An air cylinder pushes a wedge-shaped lining into a groove round an elbow joint, to park the arm. It needs a bracket on the forearm.

- The forearm is a 50 mm square steel tube with 7.5 mm corner radii, lying level. The cylinder's axis runs along it, nominally 66 mm above its top face.
- The cylinder's rear face is 54.5 mm square, with four M6 threads on a 38 mm square.
- The groove's height varies by up to 3 mm either way after welding, and the cylinder must be able to follow it.
- Thrust on the bracket is up to 1,155 N along the axis. The lining, 98 mm in front of the bracket, also drags sideways with up to 1,580 N.
- The bracket is never taken off the forearm.
- Indoors; 80 a year.

An upright plate behind the cylinder is enough: its lower edge is welded across the tube, and the cylinder is screwed to its face.

The four M6 holes are upright slots, 6.6 mm wide with 6 mm between their end centres. They let the cylinder move 3 mm up or down, so the groove itself sets the height before the screws are tightened.

The plate is 70 mm wide and reaches 38 mm above the axis, which leaves over 12 mm of metal beyond the slots.

Strength is decided at the weld, where the tube is flat over 35 mm, and weld that fills the start of its rounded corners brings the width to about 45 mm. In 12 mm plate, with the cylinder 3 mm above its nominal height, thrust and drag bend that section to about 101 MPa, and the drag's twist about the middle of the plate's thickness, 1,580 N x 104 mm = 164 N m, adds about 91 MPa of shear. Together that is about 187 MPa, below the 235 of S235.

It is laser-cut, its slots are milled, and it is painted with the forearm.

CAD program (CadQuery, mm):

```python
"""Elbow brake plate. The origin is on the cylinder's nominal axis, in the face that the cylinder is screwed to; y is up, and the welded edge lies at y = -66."""

import cadquery as cq

ELBOW_UNIT_LENGTH = 120  # of the housing
ELBOW_UNIT_HEAD = (180, 12)  # diameter, thickness
HEAD_GAP = 2  # between a housing and its spindle's head
ELBOW_TRACK = (80, 146)
BRAKE_TG = 38
BRAKE_PLATE_W, BRAKE_PLATE_T, BRAKE_PLATE_OVER, BRAKE_SLOT = 70, 12, 38, 6  # the slots let the wedge find the groove's height
NOSE_DROP = 288
ELBOW_FLANGE_T = 14
FOREARM = 50
FOREARM_PLATE_T = 12
CLEAR = {4: 4.5, 5: 5.5, 6: 6.6, 8: 9, 10: 11, 12: 13.5}
ELBOW_Z = -NOSE_DROP - ELBOW_FLANGE_T
FOREARM_Z = ELBOW_Z - ELBOW_UNIT_LENGTH - HEAD_GAP - ELBOW_UNIT_HEAD[1] - FOREARM_PLATE_T - FOREARM / 2
ELBOW_BRAKE_ARM = ELBOW_Z - ELBOW_TRACK[0] - FOREARM_Z - FOREARM / 2
arm = ELBOW_BRAKE_ARM
over = BRAKE_PLATE_OVER

slots = (
    cq.Workplane("XY")
    .rarray(BRAKE_TG, BRAKE_TG, 2, 2)
    .slot2D(BRAKE_SLOT + CLEAR[6], CLEAR[6], 90)
    .extrude(BRAKE_PLATE_T)
)

plate = (
    cq.Workplane("XY")
    .center(0, (over - arm) / 2)
    .rect(BRAKE_PLATE_W, over + arm)
    .extrude(BRAKE_PLATE_T)
    .edges("|Z and >Y")
    .fillet(6)
    .cut(slots)
)

result = plate
```
